A moulded nylon track wheel can't take a key, so it needs a metal hub on its axle. All distances run outward from the axle's shoulder, which is 25 mm across.

- Axle seat: 19.98 mm across, 20.5 mm long, with an M6 thread in its end.
- Key: 6 mm wide and 16 mm long, its middle at 10 mm, its top 12.5 mm from the axis.
- End washer: 28 mm across, 2 mm thick, under an M6 button head.
- Wheel: an eight-sided socket, 41.1 mm across flats at 0, widening to 41.8 mm at the wheel's outer face at 24 mm. Wheel and hub are never parted again.
- Torque: 27 N m, in both directions, with 600 N across the axle.
- Mud and water reach it.

Make it for 200 wheels a year.

The key decides the material. 27 N m at the 10 mm radius is 2,700 N. It bears on 10 mm of straight key, 2.5 mm high, so the keyway's side sees 108 MPa, reversing each time the robot does. I choose 7075-T6, turned and anodised.

The outside is milled to an octagon of 41 mm across flats and bonded into the socket. Over about 3,260 mm² the torque shears the glue with only 0.4 MPa. If the glue failed, the flats would still drive.

Outside the wheel the hub stays round at 45 mm for 3 mm. This rim overlaps the socket's flats and sets the wheel's depth.

The 20 mm bore is 22 mm long, 1.5 mm more than the axle's seat. The washer therefore clamps the hub against the shoulder and never touches the axle's end. The washer and all but 0.3 mm of the screw's head lie in a recess 32 mm across.

The part in build123d (millimetres):

```python
"""Rear hub. z runs outward along the axle, whose shoulder lies at z = 182 (TRACK_Y)."""

from build123d import *

WHEEL_W = 48
TRACK_Y = 182
WHEEL_OUT = TRACK_Y + WHEEL_W / 2
CUT = Mode.SUBTRACT


def block(xs, ys, zs, mode=Mode.ADD):
    with Locations((sum(xs) / 2, sum(ys) / 2, sum(zs) / 2)):
        Box(*(abs(b - a) for a, b in (xs, ys, zs)), mode=mode)


def outline(*points, mode=Mode.ADD):
    area = sum(a[0] * b[1] - a[1] * b[0] for a, b in zip(points, points[1:] + points[:1]))
    return Polygon(*(points if area > 0 else points[::-1]), align=None, mode=mode)


def eased(profile, size=0.3):
    """A lathe profile of (diameter, z), counter-clockwise, as (radius, z) with its square outside corners chamfered."""
    points, out = [Vector(d / 2, z) for d, z in profile], []
    for a, b, c in zip(points[-1:] + points, points, points[1:] + points[:1]):
        u, v = (b - a).normalized(), (c - b).normalized()
        square = u.cross(v).Z > 0.99 and b.X > 0 and min((b - a).length, (c - b).length) > 3 * size > 0
        out += [b - u * size, b + v * size] if square else [b]
    return [(p.X, p.Y) for p in out]


def turned(profile, mode=Mode.ADD, ease=0.3):
    with BuildSketch(Plane.XZ) as sketch:
        outline(*eased(profile, ease * (mode != CUT)))
    revolve(sketch.sketch, Axis.Z, mode=mode)


def keyway(top, width, z0, z1):
    block((0, top), (-width / 2, width / 2), (z0, z1), CUT)


HUB_FLATS = 41
REAR_HUB = [(20, TRACK_Y), (45, TRACK_Y), (45, WHEEL_OUT + 3), (32, WHEEL_OUT + 3), (32, WHEEL_OUT - 2), (20, WHEEL_OUT - 2)]


def flats(count, across, z0, z1):
    """Cuts a round down to a polygon."""
    with BuildSketch(Plane.XY.offset(z0)) as sketch:
        Circle(across)
        RegularPolygon(across / 2, count, major_radius=False, mode=CUT)
    extrude(sketch.sketch, z1 - z0, mode=CUT)


with BuildPart() as hub:
    turned(REAR_HUB)
    flats(8, HUB_FLATS, TRACK_Y, WHEEL_OUT)
    keyway(12.8, 6, TRACK_Y, WHEEL_OUT)

result = hub.part
```
